Please design the corner piece that joins up to four beams on a gridded floor. Measure from its vertical axis and the floor's top face.

Below it is a socket 23 mm square and 3 mm deep, with 2 mm corners, and a 4 mm hole through the remaining 9 mm of board. Beams are 25 mm square and lie on the floor. Their end faces stand 15.2 mm from the axis on each of four sides. Each end holds a magnet 12.5 mm above the floor, its south pole toward the node and its face 20.2 mm from the axis. You get four 12 × 2 mm disc magnets to match.

A beam comes down from above, up to 3 mm off along its length; its lower end edges have 2 mm bevels. The magnets pull at about 0.9 N and must not tip the node. Another machine later lifts the node straight out with the frame, so nothing may lock it down. The body is 25 mm square. Twenty a year, for dry rooms.

Pockets for four magnets, a spigot and a peg in one small body suit powder printing in PA12, which needs no tooling for twenty pieces.

The body is a 25 mm cube. An 18 mm square pad on each side stands out to 15 mm from the axis, which leaves the beam 0.2 mm of play. Each side pad has a 2 mm bevel on its upper edge. With the beam's own bevel it takes in 4 mm of error, more than the 3 mm asked.

The spigot is 22.6 mm square, 0.2 mm clear on each side. Under it a 3.6 mm peg reaches 7.8 mm into the hole. It keeps the node upright when a descending beam pulls at one side, yet slides out freely when the frame is lifted.

The magnets go in from below through slots that end behind the pads, with 1 mm of body and the 2.5 mm pad in front of them. They are glued with their north poles outward, to attract the beams' south poles. The top and side pads also have 4 mm holes.

The part in FreeCAD (millimetres):

```python
"""Node. A magnet is glued in from below behind each side pad.

The origin is the middle of the 25 mm cube, on the vertical axis and 12.5 above the floor's top face."""

import FreeCAD as App
import Part
from FreeCAD import Vector

LEAD_IN = 0.3
PRINT_PLAY = 0.2
SOCKET_W, SOCKET_D, SOCKET_R, SOCKET_HOLE = 23, 3, 2, 4
BEAM_W = 25
NODE_PAD_W, NODE_PAD_H = 18, 2.5
NODE_PEG_D, NODE_PEG_L = SOCKET_HOLE - 2 * PRINT_PLAY, 8  # keeps a node upright against the magnets' pull
BEAM_LEAD_IN = 2  # on the upper edge of a pad and the lower edge of a beam's end: together they take in a beam that is 4 off
MAGNET_D, MAGNET_T, MAGNET_WALL = 12, 2, 1  # black-coated N52 discs, north outward in a node and south in a beam's end
NODE_MAGNET_X = BEAM_W / 2 - MAGNET_WALL - MAGNET_T


def rounded_plate(width, height, radius, z):
    """A square plate on the vertical axis, from z upward, with rounded upright edges."""
    plate = Part.makeBox(width, width, height, Vector(-width / 2, -width / 2, z))
    upright = [e for e in plate.Edges if abs(e.CenterOfMass.z - z - height / 2) < 0.01]
    return plate.makeFillet(radius, upright)


def chamfer_bottom(shape, size):
    """Chamfers all edges of the shape's bottom face."""
    bottom = shape.BoundBox.ZMin
    return shape.makeChamfer(size, [e for e in shape.Edges if e.CenterOfMass.z < bottom + 0.01])


def on_sides(shape):
    """Copies of a shape made for the +x side, one for each side."""
    return [shape.rotated(Vector(0, 0, 0), Vector(0, 0, 1), turn) for turn in range(0, 360, 90)]


pad_x, pad_z, spigot_z = BEAM_W / 2 + NODE_PAD_H, NODE_PAD_W / 2, -BEAM_W / 2 - SOCKET_D + PRINT_PLAY

cube = Part.makeBox(BEAM_W, BEAM_W, BEAM_W, Vector(-BEAM_W / 2, -BEAM_W / 2, -BEAM_W / 2))
cube = cube.makeChamfer(2 * LEAD_IN, cube.Edges)

top_pad = rounded_plate(NODE_PAD_W, NODE_PAD_H, 1, BEAM_W / 2)
side_pad = top_pad.rotated(Vector(0, 0, 0), Vector(0, 1, 0), 90)
lead_in = Part.Face(Part.makePolygon([
    Vector(pad_x, -NODE_PAD_W / 2, pad_z - BEAM_LEAD_IN),
    Vector(pad_x, -NODE_PAD_W / 2, pad_z),
    Vector(pad_x - BEAM_LEAD_IN, -NODE_PAD_W / 2, pad_z),
    Vector(pad_x, -NODE_PAD_W / 2, pad_z - BEAM_LEAD_IN),
])).extrude(Vector(0, NODE_PAD_W, 0))
side_pad = side_pad.cut(lead_in)

spigot = rounded_plate(SOCKET_W - 2 * PRINT_PLAY, SOCKET_D - PRINT_PLAY, SOCKET_R, spigot_z)
spigot = chamfer_bottom(spigot, 2 * LEAD_IN)
peg = Part.makeCylinder(NODE_PEG_D / 2, NODE_PEG_L, Vector(0, 0, spigot_z - NODE_PEG_L))
peg = chamfer_bottom(peg, 2 * LEAD_IN)

node = cube.multiFuse([top_pad, spigot, peg] + on_sides(side_pad)).removeSplitter()

# magnet pocket, round at the top and open at the bottom
pocket_x, pocket_r = NODE_MAGNET_X - PRINT_PLAY, (MAGNET_D + PRINT_PLAY) / 2
left, right = Vector(pocket_x, -pocket_r, 0), Vector(pocket_x, pocket_r, 0)
arc = Part.Arc(left, Vector(pocket_x, 0, pocket_r), right).toShape()
legs = Part.makePolygon([
    right,
    Vector(pocket_x, pocket_r, spigot_z - 1),
    Vector(pocket_x, -pocket_r, spigot_z - 1),
    left,
])
pocket = Part.Face(Part.Wire([arc] + legs.Edges)).extrude(Vector(MAGNET_T + PRINT_PLAY, 0, 0))
for tool in on_sides(pocket):
    node = node.cut(tool)

side_hole = Part.makeCylinder(SOCKET_HOLE / 2, NODE_PAD_H + MAGNET_WALL, Vector(pad_x, 0, 0), Vector(-1, 0, 0))
for tool in on_sides(side_hole):
    node = node.cut(tool)
node = node.cut(Part.makeCylinder(SOCKET_HOLE / 2, NODE_PAD_H + BEAM_W / 3, Vector(0, 0, pad_x), Vector(0, 0, -1)))

result = node.removeSplitter()
Part.show(result)
```
